Design the arm that carries one drive wheel of a serving robot and lets it follow the floor. All positions are from the axle's centre.

The hub motor's axle stub is 16 mm with two flats 12 mm apart, 30 mm long, and must come out downward. The arm swings 9° each way on a shaft 60 mm ahead and 28 mm below, in two flanged plastic bushes, 14 mm outside with 11 mm bodies. A 22 mm coil spring pushes down over the axle, its foot 19 mm up, with 63 N at most. A fixed 12 mm post stands 102 mm ahead; its 28 mm rubber buffers, with faces 4 and 31.5 mm below, end the swing with up to 400 N. The chassis plate lies at axle height and is open 58 mm ahead and behind.

The tyre, 48 mm outboard, brings 140 N up and 100 N forward. Peak torque is 10 N m. Wet floors; 600 yearly.

The outline, the axle's slot and the bush seat lie in one side profile, so I mill the arm from 28 mm aluminium bar. That width takes both bush bodies with 6 mm between them, and nearly the whole axle stub.

The axle sits in a slot 16.2 mm wide that opens downward. Its roof bears on the upper flat, and the arm's lower face stops 0.3 mm short of the lower one, so a cap screwed on from below clamps the axle and not the arm. The flats are 10.6 mm wide and turn 10 N m into about 1.4 kN, which two M6 threads, 16 mm deep, hold easily.

The boss leaves 7 mm of metal round the bush seat. Ahead of it a nose, 10 mm thick, has a 22 × 13 mm slot that plays round the post. At its root 400 N gives about 40 MPa. A pocket 23 mm across and 3 mm deep locates the spring. The high part ends 48 mm ahead of the axle, so it stays inside the plate's opening as it swings.

CAD program (CadQuery, mm):

```python
"""Motor carrier. The trailing arm; the axle lies along x through the origin."""

import cadquery as cq

LEAD_IN = 0.5
THREAD_L = 16
WHEEL_D = 140
AXLE_Z = WHEEL_D / 2
AXLE_D = 16
AXLE_AF = 12
PIVOT_Y = -60
PIVOT_Z = 42
BUSH_OD = 14
CARRIER_T = 28
CARRIER_ENDS, CARRIER_LOW, CARRIER_TOP = (-122, 26), -42, 22  # along y and z from the axle
CARRIER_BOSS, CARRIER_RISER, NOSE_Z = (-74, -28), -48, (-23, -13)  # the low part round the pivot; where the high part begins; the nose's two faces
CLAMP_GAP = 0.3
CAP_SCREW_Y = 16
AXLE_SLOT = AXLE_D + 0.2
CLAMP_FACE = CLAMP_GAP - AXLE_AF / 2
NOSE_SLOT = (22, 13)  # the nose plays round a guide post that hangs under the plate, between two buffers
POST_Y = -102
SPRING_POCKET = (23, 3)

TAP_DRILL_DEPTH = THREAD_L + 4


def tapped_end():
    """An M6 hole down from z = 0, with the drill's point."""
    return (
        cq.Workplane("XZ")
        .polyline([(0, 0), (6 / 2, 0), (6 / 2, -THREAD_L), (5 / 2, -THREAD_L),
                   (5 / 2, -TAP_DRILL_DEPTH), (0, -TAP_DRILL_DEPTH - 1.5)])
        .close()
        .revolve(360, (0, 0), (0, 1))
    )


CARRIER_THREADS = [(0, -CAP_SCREW_Y), (0, CAP_SCREW_Y)]

(front, rear), (boss_front, boss_rear), (nose_low, nose_top) = CARRIER_ENDS, CARRIER_BOSS, NOSE_Z
openings = (
    cq.Workplane("YZ")
    .rect(AXLE_SLOT, AXLE_AF)
    .moveTo(PIVOT_Y, PIVOT_Z - AXLE_Z)
    .circle(BUSH_OD / 2)
    .extrude(CARRIER_T / 2, both=True)
)
carrier = (
    cq.Workplane("YZ")
    .polyline([(front, nose_low), (boss_front, nose_low), (boss_front, CARRIER_LOW), (boss_rear, CARRIER_LOW), (boss_rear, CLAMP_FACE), (rear, CLAMP_FACE),
               (rear, CARRIER_TOP), (CARRIER_RISER, CARRIER_TOP), (CARRIER_RISER, nose_top), (front, nose_top)])
    .close()
    .extrude(CARRIER_T / 2, both=True)
    .cut(openings)
    .edges("%CIRCLE")
    .chamfer(LEAD_IN)
)

nose_slot = (
    cq.Workplane("XY", origin=(0, POST_Y, nose_top))
    .slot2D(*NOSE_SLOT, angle=90)
    .extrude(nose_low - nose_top)
)
spring_pocket = (
    cq.Workplane("XY", origin=(0, 0, CARRIER_TOP))
    .circle(SPRING_POCKET[0] / 2)
    .extrude(-SPRING_POCKET[1])
)
carrier = carrier.cut(nose_slot).cut(spring_pocket)

thread = tapped_end().rotate((0, 0, 0), (1, 0, 0), 180)
for x, y in CARRIER_THREADS:
    carrier = carrier.cut(thread.translate((x, y, CLAMP_FACE)))

result = carrier
```
